The narrower jaw of a log grapple has two equal side plates, which hook under the logs. Design this plate; 1,200 are needed yearly.

Datum: the pivot axis, x outward from the grapple, y up, jaw plumb.

- Pivot pin: 30 mm, held by an M10 screw at (-35, -21).
- Cross tube joining the plates: 80 mm round, at (89, -3).
- Lip between the plates: 8 mm thick, leading edge at (-56, -626), rising outward at 30 degrees.
- A 35 mm pin at (4, -74), further inside, is fitted through this plate. Its flag is 38 mm wide round the pin and narrows to an 11.5 mm radius, 41 mm away toward (-37, -69).
- Load: 15.8 kN at the tip with the jaw jammed, level when the jaw is 23 degrees shut.
- Logs scrape its edges. The two jaws together should enclose 0.18 m².

The plate is a curved cantilever from the pivot and tube down to the lip. Its inner edge is hollowed to wrap the logs, and its depth follows the bending. About 220 mm below the pivot it is 86 mm deep, measured square to its edges, with a lever of 301 mm: 15.8 kN x 301 / (10 x 86² / 6) = 386 MPa. S355 would stay bent, so it is 10 mm wear steel, which also resists scraping. Further down the lever shrinks, so the plate narrows toward the tip.

An 80.4 mm hole lets the tube pass through, so it can be welded from both sides. Round the pivot bore at least 21 mm of steel remains.

The inside pin goes in through a kidney-shaped slot under the pivot. Its wide end clears the flag by about 2 mm, and its tail follows the flag's narrow end.

The outline is laser-cut, and its edges are broken on both faces. The pivot bore is reamed in line with the other plate after welding.

CAD program (build123d, mm):

```python
"""Inner plate."""

import math
from build123d import *

CUT_PLAY = 0.4  # of a piece in the laser-cut hole that it is welded into
LEAD = 0.5  # lead-in of a bored hole
PIN_D = 30
JAW_T = 10
INNER_EDGE = [(-112, -34, 27), (-29, 44, 245), (135, 55, 55), (187, -306, 360), (131, -549, 340), (-38, -619, 4), (-53, -615, 4), (110, -477, 335), (94, -243, 285), (59, -132, 140), (-73, -95, 110)]
INNER_SLOT = [(-83, -45, 8), (-33, -58, 40), (29, -38, 21), (22, -98, 21), (-43, -89, 80)]
TUBE_D = 80
INNER_TUBE = (89, -3)
FLAG_REACH = 41
INNER_FLAG = 211
SCREW_D = 10


def polar(r, degrees, about=(0, 0)):
    return about[0] + r * math.cos(math.radians(degrees)), about[1] + r * math.sin(math.radians(degrees))


def outline(corners):
    """A face through corners that are rounded, each by its own radius."""
    points, arcs = [Vector(c[:2]) for c in corners], []
    for k, (b, corner) in enumerate(zip(points, corners)):
        back, on = (points[k - 1] - b).normalized(), (points[(k + 1) % len(points)] - b).normalized()
        half, r = math.radians(back.get_angle(on)) / 2, corner[2]
        arcs.append((b + back * (r / math.tan(half)), b + (back + on).normalized() * (r / math.sin(half) - r), b + on * (r / math.tan(half))))
    with BuildSketch() as sketch:
        with BuildLine():
            for before, arc, corner in zip(arcs[-1:] + arcs, arcs, corners):
                Line(before[2], arc[0])
                if corner[2]:
                    ThreePointArc(*arc)
        make_face()
    return facing_up(sketch.sketch)


def facing_up(sketch):
    face = sketch.face()
    return face if face.normal_at().Z > 0 else -face


def chamfered(section):
    """A section's corners as (radius, z), with their chamfers."""
    points, out = [Vector(d / 2, z) for d, z, _ in section], []
    for k, (b, (_, _, c)) in enumerate(zip(points, section)):
        out += [b + (n - b).normalized() * c for n in (points[k - 1], points[(k + 1) % len(points)])] if c else [b]
    return [(p.X, p.Y) for p in out]


def turned(section, outside=(), inside=()):
    """The half section of a round piece, with its grooves, ready to revolve about z."""
    with BuildSketch(Plane.XZ) as sketch:
        Polygon(*chamfered(section), align=None)
        for grooves, side in ((outside, Align.MIN), (inside, Align.MAX)):
            for d, z0, z1 in grooves:
                with Locations((d / 2, z0)):
                    Rectangle(15, z1 - z0, align=(side, Align.MIN), mode=Mode.SUBTRACT)
    return sketch.sketch


def round_piece(section, outside=(), inside=()):
    with BuildPart() as piece:
        revolve(turned(section, outside, inside), Axis.Z)
    return piece.part


def bored(x, y, d, t):
    """The room of a bore through a plate, with a lead-in on both faces."""
    return Pos(x, y) * round_piece([(0, 0, 0), (d + 2 * LEAD, 0, 0), (d, LEAD, 0), (d, t - LEAD, 0), (d + 2 * LEAD, t, 0), (0, t, 0)])


def plate(face, t, bores=(), holes=()):
    """A laser-cut plate with bored holes and plain or tapped ones, each (x, y, diameter)."""
    with BuildPart() as piece:
        extrude(face, t, dir=(0, 0, 1))
        for x, y, d in bores:
            add(bored(x, y, d, t), mode=Mode.SUBTRACT)
        for x, y, d in holes:
            with Locations((x, y, t)):
                Hole(d / 2)
    return piece.part


def flag_screw(pin, degrees):
    return (*polar(FLAG_REACH, degrees, pin), SCREW_D)


PIVOT_BORE = (0, 0, PIN_D)
INNER_PLATE_HOLES = [PIVOT_BORE], [flag_screw((0, 0), INNER_FLAG)]


def jaw_face(edge, slot, tube):
    with BuildSketch() as sketch:
        add(outline(edge))
        add(outline(slot), mode=Mode.SUBTRACT)
        with Locations(tube):
            Circle((TUBE_D + CUT_PLAY) / 2, mode=Mode.SUBTRACT)
    return sketch.sketch


result = plate(jaw_face(INNER_EDGE, INNER_SLOT, INNER_TUBE), JAW_T, *INNER_PLATE_HOLES)
```
